Cartons ride a chain conveyor between two long rails, and rub along them all day. Design the rubbing piece.

- It lies against a steel backing bar 1810 mm long, 20 mm high and 8 mm thick, centred 35 mm above the chain.
- Four steel nuts stand on the backing's face at -788, -102, +255 and +712 mm from its middle. Each is 15 mm wide and 12 high overall; its neck, next to the backing, is 9.6 mm wide and 6 high.
- A 4 mm pin may pass through the backing at its middle.
- A clamp presses cartons against it with 120 N.
- Fitted at 20 °C, it works from 5 to 40 °C and must stay straight.
- Drips of product and daily wiping. It must not mark card.
- A fitter replaces it with hand tools.
- 80 a year.

HDPE slides well on card and ignores wet, but it grows: 0.17 mm per metre and degree x 0.905 m x 20 K is about 3 mm at each end. Fixed at four points, it would bow between them.

So the rail hangs on the nuts and is fixed only once. A T-slot runs along its back, 16 mm wide inside with a 10.5 mm throat. The throat is 5.5 mm deep against the 6 mm neck, so the nuts seat on steel and leave the plastic 0.5 mm of play. One 4 mm hole in the middle takes the pin, and both ends move freely.

The section is bought as a profile, 36 mm high and 20 thick, with 7 mm in front of the slot. We saw it to 1810 mm, drill one hole and bevel the front corner at each end. With the pin out, a worn rail slides off endways.

If the ends were square, a carton that comes in a little out of line would catch on the front corner and be scuffed. So the front corner at each end has a bevel 5 mm deep and 20 mm long, with its edges scraped smooth. It leads in a carton that is up to 5 mm too far over, and with one at both ends the rail fits either way round. That leaves 2 mm in front of the slot at the very end, and stays clear of the nuts.

The part in CadQuery (millimetres):

```python
"""Guide rail. It is pinned to its backing in the middle only, and grows freely along the nuts in its T-slot.
The backing's middle is at x = -95, z = 0. The rail's back lies on it at y = -122, and cartons rub at y = -102."""

import cadquery as cq

RAIL_ENDS = (-1000, 810)
RAIL_IN = 102
RAIL_T = 20
T_SLOT, T_SLOT_NECK = (16, 13), (10.5, 5.5)  # in the rail's back; the nuts seat on the backing and leave the rail free
RAIL_H, RAIL_ANCHOR_X = 36, sum(RAIL_ENDS) / 2  # one pin fixes each rail lengthwise
RAIL_BEVEL = (20, 5)  # length and depth, on the front corner at each end: it leads cartons in; its edges are scraped smooth

RAIL_PIN_D = 4
RAIL_BACK = RAIL_IN + RAIL_T
RAIL_LENGTH = RAIL_ENDS[1] - RAIL_ENDS[0]

rail = (
    cq.Workplane("XY")
    .polyline([
        (RAIL_ENDS[0], -RAIL_BACK),
        (RAIL_ENDS[1], -RAIL_BACK),
        (RAIL_ENDS[1], -RAIL_IN - RAIL_BEVEL[1]),
        (RAIL_ENDS[1] - RAIL_BEVEL[0], -RAIL_IN),
        (RAIL_ENDS[0] + RAIL_BEVEL[0], -RAIL_IN),
        (RAIL_ENDS[0], -RAIL_IN - RAIL_BEVEL[1]),
    ])
    .close()
    .extrude(RAIL_H / 2, both=True)
)

neck = cq.Workplane("XY", origin=(RAIL_ANCHOR_X, -RAIL_BACK, 0)).box(
    RAIL_LENGTH, T_SLOT_NECK[1], T_SLOT_NECK[0], centered=(True, False, True)
)
slot = cq.Workplane("XY", origin=(RAIL_ANCHOR_X, -RAIL_BACK + T_SLOT_NECK[1], 0)).box(
    RAIL_LENGTH, T_SLOT[1] - T_SLOT_NECK[1], T_SLOT[0], centered=(True, False, True)
)
pin_hole = cq.Workplane("XZ", origin=(RAIL_ANCHOR_X, -RAIL_IN, 0)).circle(RAIL_PIN_D / 2).extrude(RAIL_T)

result = rail.cut(neck.union(slot)).cut(pin_hole)
```
